We need the salad basket for a hand-cranked food processor. It spins inside a jug at up to 440 rpm with 0.5 kg of wet leaves, throws the water outward and lets the rest drain beneath it.

Heights are from the table, on the jug's axis. The basket stands on a post 11 mm thick at the jug's floor (7.2 mm), narrowing 1° a side to a rounded tip at 50. From above comes a driving hexagon, 10 mm across flats at 84, narrowing 0.6° a side. Its corners end in 60° points at 67 and a round nose at 65. It arrives at any angle and must find its way in. Ribs in the jug leave a radius of 70 mm at the floor and 72.9 at 81. The lid's underside is at 84. The drive's round shaft, 12 mm thick, comes down through it to 82 and ends in a 1.2 mm bevel.

A jam puts 0.88 N m on the drive. Food contact, hand wash at 60 °C. Make 100,000 a year.

Polypropylene suits wet food and takes knocks. At this volume I want a mould without slides, so the wall leans about 4°: ribs on the core then shut against the cavity and form the slots in a straight pull. There are 72 slots, 2 mm wide at the bottom and about 3 mm at the top. Above 72 mm the wall steps outward into a closed band that ties the bars together. The band's radius of 68.7 mm leaves 4 mm to the jug's ribs.

The floor is at 13 mm, so water has 5.8 mm of depth to collect in. Forty curved slots drain it, and eight ribs underneath stiffen it.

The centre column has an 11.3 mm bore for the post and a 10.3 mm hexagonal socket. The socket's flats end in points, which meet the points on the drive and turn the basket into line.

The part in FreeCAD (millimetres):

```python
"""Basket."""

from math import cos, degrees, radians, sin, tan
import FreeCAD as App
import Part
from FreeCAD import Vector

WALL = 2.2
DRAFT = 0.6
PLAY = 0.3
POST_D, POST_Z = 11, 50
HEX_AF = 10
GABLE = 60
COLUMN_D, COLUMN_Z = 17, (9, 82)
BASKET_R, BASKET_Z, BASKET_WALL, BAND_Z = (62, 67), (13, 81), 1.7, 72
SLOTS, SLOT_W, SLOT_Z = 72, 2, 19.5
DRAIN_RADII, DRAIN_W, SPOKES = (21, 29, 37, 45, 53), 2.5, 8


def lean(height, angle=DRAFT):
    return height * tan(radians(angle))


def outline(*corners):
    """A face through corners (x, y), or (x, y, radius) where they are rounded."""
    points = [Vector(c[0], 0, c[1]) for c in corners]
    bends = []
    for i, c in enumerate(corners):
        p = points[i]
        if len(c) == 3:
            before = (points[i - 1] - p).normalize()
            after = (points[(i + 1) % len(points)] - p).normalize()
            half = before.getAngle(after) / 2
            reach = c[2] / tan(half)
            middle = p + (before + after).normalize() * (c[2] / sin(half) - c[2])
            bends.append((p + before * reach, middle, p + after * reach))
        else:
            bends.append((p, p, p))
    edges = []
    for i, (start, middle, end) in enumerate(bends):
        edges.append(Part.LineSegment(bends[i - 1][2], start).toShape())
        if len(corners[i]) == 3:
            edges.append(Part.Arc(start, middle, end).toShape())
    return Part.Face(Part.Wire(edges))


def turn(*corners):
    """Revolves corners (radius, height) about the piece's axis."""
    return outline(*corners).revolve(Vector(0, 0, 0), Vector(0, 0, 1), 360)


def prism(points, along):
    """Extrudes the polygon through points by the vector along."""
    return Part.Face(Part.makePolygon(points + points[:1])).extrude(along)


def peg(d, root, tip, draft=DRAFT):
    """A round boss or hole of diameter d at the height root, drafted toward the height tip."""
    return turn((0, root), (d / 2, root), (d / 2 - lean(abs(tip - root), draft), tip), (0, tip))


def around(part, count):
    """Copies of a part, evenly spaced about the piece's axis."""
    return [part.rotated(Vector(0, 0, 0), Vector(0, 0, 1), 360 * i / count) for i in range(count)]


def arc_slot(r, start, end, width):
    """The outline of a round-ended slot along an arc."""
    def at(radius, angle):
        return Vector(radius * cos(radians(angle)), radius * sin(radians(angle)), 0)

    inner, outer, middle = r - width / 2, r + width / 2, (start + end) / 2
    arcs = [
        Part.Arc(at(inner, start), at(inner, middle), at(inner, end)),
        Part.Arc(at(inner, end), at(r, end) + at(width / 2, end + 90), at(outer, end)),
        Part.Arc(at(outer, end), at(outer, middle), at(outer, start)),
        Part.Arc(at(outer, start), at(r, start) + at(width / 2, start - 90), at(inner, start)),
    ]
    return Part.Wire([arc.toShape() for arc in arcs])


def gables(mouth):
    """Six wedges, cut at the corners of the socket's mouth, that leave its flats ending in points, so that the drive turns the basket into line."""
    half = lean(HEX_AF / 2 + PLAY, 30)
    wedge = prism(
        [Vector(1, -half, mouth), Vector(1, half, mouth), Vector(1, 0, mouth - lean(half, GABLE))],
        Vector(HEX_AF, 0, 0),
    )
    wedges = around(wedge, 6)
    return wedges[0].multiFuse(wedges[1:]).removeSplitter()


def column_bores(body):
    """The basket stands on the post and takes the drive's hexagon, in a socket whose flats end in points."""
    foot, top = COLUMN_Z
    corners_d = (HEX_AF + PLAY) / cos(radians(30))
    # The socket is what three pairs of drafted flats have in common
    depth = top - POST_Z - WALL
    wide = (HEX_AF + PLAY) / 2
    narrow = wide - lean(depth)
    flats = prism(
        [
            Vector(-HEX_AF, -wide, top), Vector(-HEX_AF, wide, top),
            Vector(-HEX_AF, narrow, top - depth), Vector(-HEX_AF, -narrow, top - depth),
        ],
        Vector(2 * HEX_AF, 0, 0),
    )
    first, second, third = around(flats, 3)
    socket = first.common(second).common(third)
    mouth = peg(corners_d + PLAY, top, POST_Z).common(gables(top))
    return body.cut(peg(POST_D + PLAY, foot, POST_Z, 1)).cut(socket).cut(mouth)


def basket_r(z):
    return BASKET_R[0] + (BASKET_R[1] - BASKET_R[0]) * (z - BASKET_Z[0]) / (BASKET_Z[1] - BASKET_Z[0])


def make_basket():
    (low, top), t = BASKET_Z, BASKET_WALL
    basket = turn(
        (0, low), (basket_r(low), low, 3), (basket_r(BAND_Z + 3), BAND_Z + 3),
        (basket_r(BAND_Z + 3) - t + 0.6, BAND_Z + 3), (basket_r(BAND_Z) - t, BAND_Z),
        (basket_r(low + t) - t, low + t, 1.5), (0, low + t),
    )
    half = SLOT_W / 2 + lean(top - SLOT_Z)
    x = BASKET_R[0] - 4
    slot = prism(
        [
            Vector(x, -SLOT_W / 2, SLOT_Z), Vector(x, SLOT_W / 2, SLOT_Z),
            Vector(x, half, top), Vector(x, -half, top),
        ],
        Vector(12, 0, 0),
    )
    basket = basket.cut(around(slot, SLOTS))
    basket = basket.fuse(
        turn((basket_r(BAND_Z), BAND_Z), (basket_r(BAND_Z) + t, BAND_Z), (basket_r(top) + t, top), (basket_r(top), top, 0.6))
    )
    for r in DRAIN_RADII:
        gap = degrees(2 * DRAIN_W / r) * 0.7
        drain = Part.Face(arc_slot(r, gap, 360 / SPOKES - gap, DRAIN_W)).extrude(Vector(0, 0, t))
        basket = basket.cut(around(drain.translated(Vector(0, 0, low)), SPOKES))
    spoke = prism(
        [
            Vector(0, -0.6, low + 0.5), Vector(0, -0.6, COLUMN_Z[0] + 0.5),
            Vector(COLUMN_D, -0.6, COLUMN_Z[0] + 0.5),
            Vector(BASKET_R[0] - 4, -0.6, low - 0.8), Vector(BASKET_R[0] - 3.9, -0.6, low + 0.5),
        ],
        Vector(0, 1.2, 0),
    )
    basket = basket.multiFuse(around(spoke, SPOKES))
    r = COLUMN_D / 2
    column = turn(
        (0, low), (r + 3, low), (r + 3, low + t), (r, low + t, 1.5),
        (r - lean(COLUMN_Z[1] - low), COLUMN_Z[1]), (0, COLUMN_Z[1]),
    )
    basket = basket.fuse(column).fuse(peg(COLUMN_D, low, COLUMN_Z[0]))
    return column_bores(basket).removeSplitter()


result = make_basket()
Part.show(result)
```
